- Catches spills under a balance's pan, keeps air from blowing under it, and hides two service plugs. Datum: pan axis and the flat steel floor that it lies on.
- Centre: a fixed collar 24 mm across; its lip is 5 mm above the floor, and liquid must never rise over it.
- Above: a pan 80 mm across, its rim 7.5 mm above the floor. Under overload it sinks by 1.6 mm and must still be free.
- Four legs, 4 mm across, on a 35 mm radius, come down on this piece when their feet are 0.61 mm above the floor. One leg may bring 20 N.
- The plugs lie 50 mm from the axis; they are 10 mm across and rise 0.4 mm above the floor.
- Lifted out by hand, without tools, and wiped with water or 70% ethanol.
- 3,000 a year.

A wet, round, shallow piece that is wiped daily is best pressed from stainless sheet; 0.61 mm is just the height at which the legs must land.

The middle is flat and lies on the floor, so a leg's 20 N go straight through the sheet. Its hole clears the collar by 0.3 mm and centres the ring.

At a radius of about 43 mm the sheet rises to a crest about 4.0 mm high. That makes a dish under the pan and screens the gap, and it stays below the pan's rim at 5.9 mm when the pan has sunk. Outside the crest a cone falls to 124 mm across and covers the plugs.

Two 2.5 mm holes, as large as suits the low wall, drain the dish. Their tops are about 3 mm above the floor, under the collar's 5 mm lip. Water can hang in such small holes; what then stays in the dish is wiped out. The outer edge stands 0.4 mm clear of the floor, so the liquid runs out where it is seen and can be wiped up.

The crest lies 1.0 mm under the collar's lip, so that a flood can leave over the crest all round. The two holes pass less than 2 ml a second and can clog. With a crest at 5.2 mm, 0.2 mm above the lip, small spills that gather behind clogged holes would go into the collar.

Up to the crest the dish holds about 19 ml. When the water stands at the lip, the crest passes about 15 ml a second, as a weir 288 mm long under 0.98 mm of water: 1.7 x 0.288 x 0.00098^1.5 = 0.000015 m³/s. Water heaps up at an edge before it runs over, at the lip as at the crest, so a trial with water must confirm that the crest lets go first.

A beaker emptied into the dish at a stroke can still send a wave over the lip. A lower crest would pass more water but also let in more air. A higher collar would help without that, and the lead engineer must say whether the collar is to be raised.

The gap up to the pan's rim is 3.5 mm, where a crest at 5.2 mm would leave 2.3 mm. It lets in more air, so the steadiness of the reading must be tried with this ring.

CAD program (build123d, mm):

```python
"""Draft ring."""

from build123d import *

CUT = Mode.SUBTRACT
COLLAR_D = 24
PLAY = 0.3
SHEET = 0.61  # stainless floor, ring and pan
RING_D = 124
RING_IN = 90
RING_H = 3.6  # puts the crest 1 mm under the collar's lip, so that a flood leaves outward
RING_GAP = 0.4
DRAIN_D = 2.5  # spills leave the ring's dish through its wall, and run out under its rim


def bore(at, along, d, depth, point=False):
    hole = Solid.make_cylinder(d / 2, depth, Plane(at, z_dir=along))
    return hole + Solid.make_cone(d / 2, 0, 0.3 * d, Plane(Vector(at) + Vector(along) * depth, z_dir=along)) if point else hole


def rounded(points):
    """A face from corners (u, v) or (u, v, radius)."""
    with BuildSketch(mode=Mode.PRIVATE) as sketch:
        Polygon(*[p[:2] for p in points], align=None)
        for u, v, r in (p for p in points if len(p) > 2):
            fillet(sketch.vertices().sort_by_distance((u, v, 0))[0], r)
    face = sketch.face()
    return face if face.normal_at().Z > 0 else -face


def turned(points):
    return Solid.revolve(Plane.XZ * rounded(points), 360, Axis.Z)


def ring_line(lift=0):
    """The draft ring's underside, or its top with lift = SHEET."""
    r, top = RING_IN / 2, RING_H - SHEET
    return [(COLLAR_D / 2 + PLAY, lift), (r - 1.8 - 0.55 * lift, lift, 2 - lift), (r - 0.55 * lift + 0.3, top + 0.55 + 1.13 * lift, 1.3 + lift), (RING_D / 2, RING_GAP + 1.04 * lift)]


def drains():
    """Place and direction, square to the dish's wall and just under its middle."""
    foot, crest = [Vector(0, r, z) for r, z, _ in ring_line()[1:3]]
    at, way = foot + (crest - foot) * 0.45, (crest - foot).cross(Vector(1, 0, 0)).normalized()
    return [(at.rotate(Axis.Z, turn), way.rotate(Axis.Z, turn)) for turn in (0, 180)]


with BuildPart() as ring:
    add(turned(ring_line() + ring_line(SHEET)[::-1]))
    add([bore(at - way * 2, way, DRAIN_D, 3) for at, way in drains()], mode=CUT)

result = ring.part
```
